Three servo motors of 9.5 kg and 26 N m peak drive a robot's wrist, and this plate holds them on the back of a greased gear case, at centre distances that the gears rely on. From the common gear axis, seen from the gear side with y up, the motors stand at (−68.2, 73.1), (68.2, 73.1) and (0, −70), each with a 110 spigot 4 long, four M8 screws on a 145 circle and a pinion up to 74 across; a shaft on the common axis ends in a ball bearing 15 x 32 x 9, whose outer face lies 15 from the motors' flanges. The case offers M8 threads at x ±133 with y −92, −30, 45 and 100, at (±90, −116) and at (0, 131), and 10 mm dowels at (±133, 8), and 300 plates are needed a year.

The bearing settles the thickness: 15 mm to its outer face plus its 9 mm width make 24. Its seat opens toward the gears, with a shallow relief behind the shaft, and at least 7 mm of metal remain between that and the nearest motor's spigot seat.

I mill the plate from 6061-T6, which keeps it light out on the arm. Each motor gets a seat 110 by 6 and behind it an 88 hole, so the pinion goes in with its motor. The motor threads are 16 deep and blind, and leak no grease.

Centre distances depend on the dowels, not the screws. One dowel has a round hole; the other has a slot that points to the first, so their spacing may scatter while the plate can't turn. The case screws' heads are sunk 9 mm, flush under the motors. The outline is 300 by 286 with cut corners.

CAD program (FreeCAD, mm):

```python
"""Motor plate."""

import math

import FreeCAD as App
import Part
from FreeCAD import Vector


def polar(r, angle):
    a = math.radians(angle)
    return (r * math.cos(a), r * math.sin(a))


def ring(r, count, start=0):
    return [polar(r, start + 360 * k / count) for k in range(count)]


def grid(xs, ys):
    return [(x, y) for x in xs for y in ys]


PITCH = {8: 1.25}
CLEAR = {8: 9}
HEAD = {8: 13}
CENTRE = [(0, 0)]
LEAD_IN = 0.8  # chamfer at the mouth of every seat
SLIP = 0.04  # play of a sliding fit: the slot is this much wider than its dowel
DOWEL = (10, 24)  # diameter and length; two of them place the plate on the gear case
DOWEL_SLOT, DOWEL_DEPTH = (DOWEL[0] + 3, DOWEL[0] + SLIP), 13  # takes its free end: length and width, depth


def bores(z, points, steps, back=False):
    """Cutters for like holes from height z, down or (back) up. Each step: first and last radius, first and last depth."""
    way = Vector(0, 0, 1 if back else -1)
    cutters = []
    for x, y in points:
        for r0, r1, start, end in steps:
            base = Vector(x, y, z) + way * start
            if r0 == r1:
                cutters.append(Part.makeCylinder(r0, end - start, base, way))
            else:
                cutters.append(Part.makeCone(r0, r1, end - start, base, way))
    return cutters


def drilled(d, depth, core_d, deep, cone=140):
    """Steps of a blind hole whose drill, of diameter core_d, goes on to deep and ends in a cone."""
    r = core_d / 2
    tip = r / math.tan(math.radians(cone / 2))
    return [(d / 2, d / 2, 0, depth), (r, r, 0, deep), (r, 0, deep, deep + tip)]


def tapped(z, points, m, depth, back=False):
    core_d = round(m - PITCH[m] + 0.01, 1)
    return bores(z, points, drilled(m, depth, core_d, depth + 2 * PITCH[m]), back)


def cleared(z, points, m, depth, sunk, back=False):
    r, sunk_r = CLEAR[m] / 2, (HEAD[m] + 2) / 2
    return bores(z, points, [(sunk_r, sunk_r, 0, sunk), (r, r, 0, depth)], back)


def reamed(z, points, d, depth, past=1.5):
    """past: how far the drill goes past the reamer."""
    return bores(z, points, drilled(d, depth, round(d - 0.3, 1), depth + past))


def slotted(z, point, depth):
    """A dowel's slot points to the other dowel, so that it clocks the piece whatever their distance."""
    x, y = point
    r = DOWEL_SLOT[1] / 2
    h = DOWEL_SLOT[0] / 2 - r
    a, b = Vector(x - h, y - r, z), Vector(x + h, y - r, z)
    c, d = Vector(x + h, y + r, z), Vector(x - h, y + r, z)
    wire = Part.Wire([
        Part.LineSegment(a, b).toShape(),
        Part.Arc(b, Vector(x + h + r, y, z), c).toShape(),
        Part.LineSegment(c, d).toShape(),
        Part.Arc(d, Vector(x - h - r, y, z), a).toShape(),
    ])
    return [Part.Face(wire).extrude(Vector(0, 0, -depth))]


def seat(z, d, depth, points=CENTRE, back=False):
    r = d / 2
    return bores(z, points, [(r + LEAD_IN, r, 0, LEAD_IN), (r, r, 0, depth)], back)


SMALL_MOTOR = {"spigot": 110, "circle": 145}
MOTOR_SCREWS = ring(SMALL_MOTOR["circle"] / 2, 4, 45)

PLATE_T = 24
GEAR_MODULE = 2
WRIST_GEARS = ((26, 74, 133), (33, 67, 47), (35, 35, 270))  # teeth of pinion and wheel, with the motor's angle round the common gear axis
WRIST_MOTORS = [polar(GEAR_MODULE * (p + w) / 2, a) for p, w, a in WRIST_GEARS]
PLATE_SCREWS = [*grid((-133, 133), (-92, -30, 45, 100)), (0, 131), *grid((-90, 90), (-116,))]
PLATE_DOWELS = grid((-133, 133), (8,))

INNER_BEARING = (15, 32, 9)
INNER_END = PLATE_T - INNER_BEARING[2]
MOTOR_PLATE = [(-128, -138), (128, -138), (150, -116), (150, 126), (128, 148), (-128, 148), (-150, 126), (-150, -116)]
CORNER_R = 6
MOTOR_PLATE_CUTS = {
    "motor seats": seat(0, SMALL_MOTOR["spigot"], 6, WRIST_MOTORS, back=True),
    "pinion ways": seat(6, 88, PLATE_T - 6, WRIST_MOTORS, back=True),
    "motor screws": tapped(0, [(x + u, y + v) for x, y in WRIST_MOTORS for u, v in MOTOR_SCREWS], 8, 16, back=True),
    "case screws": cleared(0, PLATE_SCREWS, 8, PLATE_T, sunk=9, back=True),
    "dowel": reamed(PLATE_T, PLATE_DOWELS[:1], DOWEL[0], DOWEL_DEPTH),
    "dowel slot": slotted(PLATE_T, PLATE_DOWELS[1], DOWEL_DEPTH),
    "bearing seat": seat(PLATE_T, *INNER_BEARING[1:]),
    "shaft relief": seat(INNER_END, 24, 2),
}

corners = [Vector(x, y, 0) for x, y in MOTOR_PLATE]
plate = Part.Face(Part.makePolygon(corners + corners[:1])).extrude(Vector(0, 0, PLATE_T))
plate = plate.makeFillet(CORNER_R, [e for e in plate.Edges if e.BoundBox.ZLength > PLATE_T / 2])

for cutters in MOTOR_PLATE_CUTS.values():
    plate = plate.cut(cutters)

result = plate.removeSplitter()
Part.show(result)
```
